- Joins a 12 mm plastic water tube to a computer's cold plate; the tube goes in and comes out by hand.
- Datum, in mm: the seat on a 2.5 thick washer on the front panel, z = 0, outward positive.
- Port behind the panel, aluminium: M16 x 1 thread from z = -3.7 to -23.2, a smooth 14 bore from -25.6 to -50.7, and a cross passage that begins at -37.5.
- Collet with four springy fingers. When gripping, its flange is at z = 29.5, its stem is 14.9 across, and a 15 degree shoulder widens from 14.9 at 20.6 to 16.4 at 17.8; the tips are at 14. The body must close the fingers as the tube pulls outward and free them when the collet is pushed in by 1.5.
- Treated water, 10 L/min, 4 bar, up to 50 °C.
- Tightened with a spanner.
- 20,000 a year.

Free-cutting brass C360, turned from 22 mm hexagon bar, gives the spanner flats without milling. Nickel plating keeps the brass off the aluminium port.

The tail ends at z = -32, short of the cross passage. Its O-ring, 11.5 x 1.5, sits in an 11.6 mm groove inside the 14 mm bore: a gap of 1.2 mm, 20% squeeze. The thread has a 2 mm relief at the seat, so it can be cut to its end.

The tube enters a 12.2 mm socket and stops on the step to the 9 mm bore, where water runs at 2.6 m/s. A second O-ring, 11.5 x 2, lies in a 15.3 mm groove and is squeezed 18% on the tube.

Outside that, a 17.4 mm chamber narrows through a 15 degree cone to a 15.2 mm mouth. The cone closes the fingers and keeps their 16.4 mm heads from coming out. With the collet pushed in, each head gains 0.4 mm of room. The end face at z = 28 stops the flange. Two shallow grooves ring the nose.

The part in OpenSCAD (millimetres):

```openscad
// Fitting body.

$fn = 96;

HEX_AF = 22;
HEX_L = 20;
NOSE_D = 21.6;
BODY_L = 28;
HEX_CORNERS = HEX_AF / cos(30);
HEX_CHAMFER = 1.1;
NOSE_GROOVES = [23, 25.5];
NOSE_GROOVE_W = 0.8;
NOSE_GROOVE_D = 20.6;
THREAD = 16;
THREAD_L = 21;
RELIEF_D = 14.4;
RELIEF_L = 2;
SPIGOT_D = 13.9;
TAIL_L = 32;
GLAND_D = 11.6;
GLAND_W = 2;
GLAND_Z = -28.5;
BORE = 9;
SOCKET_D = 12.2;
SOCKET_Z = 4;
RING_D = 15.3;
RING_Z = [8, 10.5];
MOUTH_D = 15.2;
CONE_Z = [16, 20];  // a cone of 15 degrees
CHAMBER_D = 17.4;
CHAMBER_Z = 12;

// Revolves (diameter, z) corners about z.
module turned(profile) {
    rotate_extrude()
        polygon([for (p = profile) [p[0] / 2, p[1]]]);
}

gland = [GLAND_Z - GLAND_W / 2, GLAND_Z + GLAND_W / 2];
blank_d = 2 * HEX_CORNERS - NOSE_D;  // the chamfer cone runs out past the hex corners

module body() {
    intersection() {
        turned([
            [BORE, -TAIL_L], [SPIGOT_D - 1, -TAIL_L], [SPIGOT_D, 0.5 - TAIL_L],
            [SPIGOT_D, gland[0]], [GLAND_D, gland[0]],
            [GLAND_D, gland[1]], [SPIGOT_D, gland[1]],
            [SPIGOT_D, -THREAD_L], [THREAD, 1 - THREAD_L],
            [THREAD, -RELIEF_L], [RELIEF_D, -RELIEF_L], [RELIEF_D, 0],
            [blank_d, 0], [blank_d, HEX_L - 2 * HEX_CHAMFER], [NOSE_D, HEX_L],
            [NOSE_D, BODY_L - 0.5], [NOSE_D - 1, BODY_L],
            [MOUTH_D, BODY_L], [MOUTH_D, CONE_Z[1]], [CHAMBER_D, CONE_Z[0]],
            [CHAMBER_D, CHAMBER_Z], [SOCKET_D, CHAMBER_Z],
            [SOCKET_D, RING_Z[1]], [RING_D, RING_Z[1]],
            [RING_D, RING_Z[0]], [SOCKET_D, RING_Z[0]],
            [SOCKET_D, SOCKET_Z], [BORE, SOCKET_Z]
        ]);
        cylinder(h = 2 * (TAIL_L + BODY_L), d = HEX_CORNERS, center = true, $fn = 6);
    }
}

difference() {
    body();
    for (z = NOSE_GROOVES)
        translate([0, 0, z])
            linear_extrude(NOSE_GROOVE_W)
                difference() {
                    circle(d = HEX_CORNERS);
                    circle(d = NOSE_GROOVE_D);
                }
}
```
